This cover closes the shaft end of a servo motor and clamps its front bearing. Distances run backwards from the motor's mounting face.

- The flange has a recess 108.4 mm across with its floor at 7 mm. The cover may reach 3 mm in front of the face.
- Behind the recess, a bore of 89.97 mm holds a 40 × 90 × 23 mm bearing, whose front is at 13.5 mm. Press on the outer ring only, outside 80 mm diameter.
- Four M4 threads stand in the recess floor on a 98 mm circle.
- A 40 mm shaft turns inside at 2000 rpm. Carry a 40 × 47 × 4 mm lip seal. A circlip 49.5 mm across starts at 11.75 mm.
- Leave room in front for a 40 × 60 × 8 mm oil seal; its seat may be bored later.
- The shaft can pull forwards with 980 N.
- No water may pass round the cover.
- 3,000 a year.

The cover must clamp the bearing before it touches anything else. Its ring reaches the bearing at 13.5 mm, while the rim stops 0.3 mm short of the recess floor, so the screws always pull on the bearing. Each M4 takes 245 N of the axial load, and the rim is 4.7 mm thick under the heads.

At 3,000 a year I die-cast it in A380 and turn only its back. Eight pockets, 4.5 mm deep, lighten the broad front. They leave at least 3 mm of metal behind them, and a 3 mm rib parts each pair.

The lip seal is pressed in from behind against a 1.5 mm ledge, and its seat ends at 11 mm, 0.75 mm short of the circlip. The front well is 8.5 mm deep and 60 mm across at its mouth; its draft is left for whoever bores it for the oil seal. An O-ring groove in the spigot, 2.65 mm wide, keeps water out.

CAD program (CadQuery, mm):

```python
"""Bearing cover."""

import math
import cadquery as cq

STOCK = 0.6
PLAY = 0.08
TIGHT = 0.03  # on the diameter of a pressed seat
LEAD_IN = 0.5
GROOVE_W, GROOVE_DEEP = 2.65, 1.5  # squeezes an O-ring's 2 mm cord by a quarter
CLEAR = {2.5: 2.9, 3: 3.4, 4: 4.5, 5: 5.5, 8: 9}
PILOT_H = 3
RECESS_Z = 7
FRONT_BEARING, FRONT_BEARING_Z = (40, 90, 23), 13.5  # the largest that fits inside the screws of the cover
FRONT_SEAT_D = FRONT_BEARING[1] - TIGHT  # N7: the front bearing is pressed in, and the cover clamps its outer ring
FRONT_SHOULDER_D = 80
COVER_D, COVER_PCD, COVER_SEAT = 107.6, 98, 5
COVER_NIP = 0.3  # left under its rim, so that the screws draw its spigot against the bearing at any tolerance
POCKET_R, POCKET_ANGLE, POCKET_DEEP, POCKET_RIB = (33.5, 51), 32, 4.5, 3
WELL_D, WELL_DEEP = 60, 8.5  # room for the optional 40 x 60 x 8 oil seal
SEAL, SEAL_Z, LIP_D = (40, 47, 4), 7, 43


def polar(radius, angle):
    return radius * math.cos(math.radians(angle)), radius * math.sin(math.radians(angle))


def on_circle(radius, angles):
    return [polar(radius, a) for a in angles]


def turned(points):
    """A half section turned about Z; a third number rounds that corner."""
    section = cq.Workplane("XZ").moveTo(*points[0][:2])
    for before, point, after in zip(points, points[1:], points[2:] + points[:1]):
        if len(point) == 3:
            corner = cq.Vector(*point[:2])
            back = (cq.Vector(*before[:2]) - corner).normalized()
            ahead = (cq.Vector(*after[:2]) - corner).normalized()
            reach = point[2] / math.tan(back.getAngle(ahead) / 2)
            start, end = corner + back * reach, corner + ahead * reach
            section = section.lineTo(start.x, start.y).tangentArcPoint((end.x, end.y), relative=False)
        else:
            section = section.lineTo(*point)
    return section.close().revolve(360, (0, 0, 0), (0, 1, 0))


def outside_of(profile, radius):
    """What turning along a profile takes off, out to a radius."""
    first, last = profile[0], profile[-1]
    before = first[1] + math.copysign(2, first[1] - last[1])
    return turned([(first[0], before), *profile, (radius, last[1]), (radius, before)])


def inside_of(profile):
    """What boring along a profile takes out, in to the axis."""
    first, last = profile[0], profile[-1]
    before = first[1] + math.copysign(2, first[1] - last[1])
    return turned([(first[0], before), *profile, (0, last[1]), (0, before)])


def spigot_profile(d, root, way, length, start, end):
    """End face from one radius, spigot, and the seat at its root out to another."""
    r, tip = (d - PLAY) / 2, root + way * length
    return [(start, tip), (r - LEAD_IN, tip), (r, tip - way * LEAD_IN), (r, root), (end, root)]


def groove_z(root, way, length):
    """The middle of a spigot's O-ring groove."""
    return root + way * (length / 2 - 0.2)


def band(inside, outside, start, end):
    """A plain ring between two radii."""
    return turned([(inside, start), (outside, start), (outside, end), (inside, end)])


def o_ring_groove(d, z, deep=GROOVE_DEEP):
    return band(d / 2 - deep, d / 2 + 1, z - GROOVE_W / 2, z + GROOVE_W / 2)


def mouth(d, z, way, lead_in=(LEAD_IN, LEAD_IN)):
    """The chamfered start of a bore that runs from z along way."""
    return [(d / 2 + lead_in[0], z), (d / 2, z + way * lead_in[1])]


COVER_HOLES = on_circle(COVER_PCD / 2, (45, 135, 225, 315))
COVER_RIM_Z = RECESS_Z - COVER_NIP
COVER_BACK = spigot_profile(FRONT_SEAT_D, COVER_RIM_Z, 1, FRONT_BEARING_Z - COVER_RIM_Z, FRONT_SHOULDER_D / 2 - 3, COVER_D / 2 + 2)
COVER_BORE = [*mouth(SEAL[1], SEAL_Z + SEAL[2], -1), (SEAL[1] / 2, SEAL_Z), (LIP_D / 2, SEAL_Z), (LIP_D / 2, WELL_DEEP - PILOT_H - 1)]
COVER_GROOVE_Z = groove_z(RECESS_Z, 1, FRONT_BEARING_Z - RECESS_Z)


def cover_pockets():
    sketch = cq.Sketch().circle(POCKET_R[1]).circle(POCKET_R[0], mode="s")
    for quarter in range(0, 360, 90):
        wedge = [(0, 0), polar(70, quarter + POCKET_ANGLE), polar(70, quarter + 90 - POCKET_ANGLE), (0, 0)]
        sketch = sketch.polygon(wedge, mode="s")
    for first in (0, POCKET_ANGLE, -POCKET_ANGLE):
        sketch = sketch.parray(40, first, 360, 4).rect(30, POCKET_RIB, mode="s").reset()
    return sketch.vertices().fillet(2.5).reset()


def cover_casting():
    front, back, floor = -PILOT_H, COVER_RIM_Z + STOCK, WELL_DEEP - PILOT_H
    rim, ring_end, hub_end = FRONT_BEARING[1] / 2 + STOCK, FRONT_BEARING_Z + STOCK, SEAL_Z + SEAL[2]
    casting = turned([(0, floor), (WELL_D / 2 - 0.4, floor, 0.8), (WELL_D / 2, front, 0.8), (COVER_D / 2 - 0.3, front, 0.6), (COVER_D / 2, back),
                      (rim + 0.2, back, 0.8), (rim, ring_end), (FRONT_SHOULDER_D / 2 + 0.5, ring_end), (FRONT_SHOULDER_D / 2, floor - 1, 1),
                      (32.4, floor - 1, 1), (32.1, floor + 3, 1), (27.5, floor + 3, 1), (27.2, hub_end),
                      (SEAL[1] / 2 - STOCK, hub_end), (SEAL[1] / 2 - STOCK - 0.2, floor + 3, 0.8), (0, floor + 3)])

    face = cq.Workplane("XY", origin=(0, 0, front))
    casting = casting.cut(face.placeSketch(cover_pockets()).extrude(POCKET_DEEP, taper=14))
    pocket_floor = front + POCKET_DEEP
    casting = casting.edges(
        cq.selectors.BoxSelector((-60, -60, pocket_floor - 0.1), (60, 60, pocket_floor + 0.1), boundingbox=True)
    ).fillet(0.9)
    casting = (
        casting.faces("<Z").edges()
        .filter(lambda e: POCKET_R[0] - 0.5 < math.hypot(e.positionAt(0.5).x, e.positionAt(0.5).y) < POCKET_R[1] + 0.5)
        .fillet(0.8)
    )

    # round-ended screw seats, running out through the rim
    seats = (
        cq.Workplane("XY", origin=(0, 0, front))
        .polarArray(COVER_PCD / 2 + 10, 45, 360, 4)
        .slot2D(20 + 13, 13)
        .extrude(COVER_SEAT, taper=10)
    )
    return casting.cut(seats)


cover = (
    cover_casting()
    .cut(outside_of(COVER_BACK, 60))
    .cut(inside_of(COVER_BORE))
    .cut(o_ring_groove(FRONT_BEARING[1], COVER_GROOVE_Z))
    .copyWorkplane(cq.Workplane("XY", origin=(0, 0, FRONT_BEARING_Z)))
    .pushPoints(COVER_HOLES)
    .hole(CLEAR[4])
)

result = cover
```
